The rear wall of a spray cabin is covered with flat steel sheets, 1.2 mm thick. Where two sheets meet edge to edge, something behind the seam has to hold both.

- It stands between two horizontal steel rails, 960 mm apart; its outer face is flush with theirs.
- The seam runs down its middle, and both sheets are fixed to it along their edges.
- Fans draw up to 200 Pa of suction; each seam takes the load of a strip 1,035 mm wide.
- Cables lie along the wall inside, from 28 mm behind the sheets inward. Nothing may reach them.
- Paint mist settles here, so no open pockets.
- Needed: 120 a year.

Two sheet edges need landing width, while the cables leave only 28 mm of depth. That points to a flat rectangular tube: 50 mm wide against the sheets and 25 mm deep, in S235 with a 1.5 mm wall. Each sheet gets 22 mm of flat to be welded on, and the cables keep 3 mm.

Suction puts 200 Pa x 1.035 x 0.96 m = 199 N on it. Bent the flat way, the stress is 199 x 960 / 8 x 12.5 / 22,500 = 13 MPa and the bow is 0.5 mm. An angle of the same depth would do for strength, but leaves a corner that collects paint.

The tube is sawn square to 960 mm and welded between the rails. It needs no holes, so a saw stop is all the set-up.

The part in CadQuery (millimetres):

```python
"""Upper divider, drawn lying down: x runs up from the lower rail, y out toward the sheets and z along the wall."""

import cadquery as cq

# rectangular tube (w, h, wall); its corners are two walls round
MIDDLE = (60, 60, 2.5)
MID_LOW = 1180
UPPER_LOW = 2200
MID_TOP = MID_LOW + MIDDLE[1]
UPPER_H = UPPER_LOW - MID_TOP
REAR_DIVIDER = (25, 50, 1.5)  # behind each seam of the rear wall
w, h, wall = REAR_DIVIDER
length = UPPER_H

bore = (
    cq.Workplane("YZ")
    .rect(w - 2 * wall, h - 2 * wall)
    .extrude(length)
    .edges("|X")
    .fillet(wall)
)

result = (
    cq.Workplane("YZ")
    .rect(w, h)
    .extrude(length)
    .edges("|X")
    .fillet(2 * wall)
    .cut(bore)
)
```
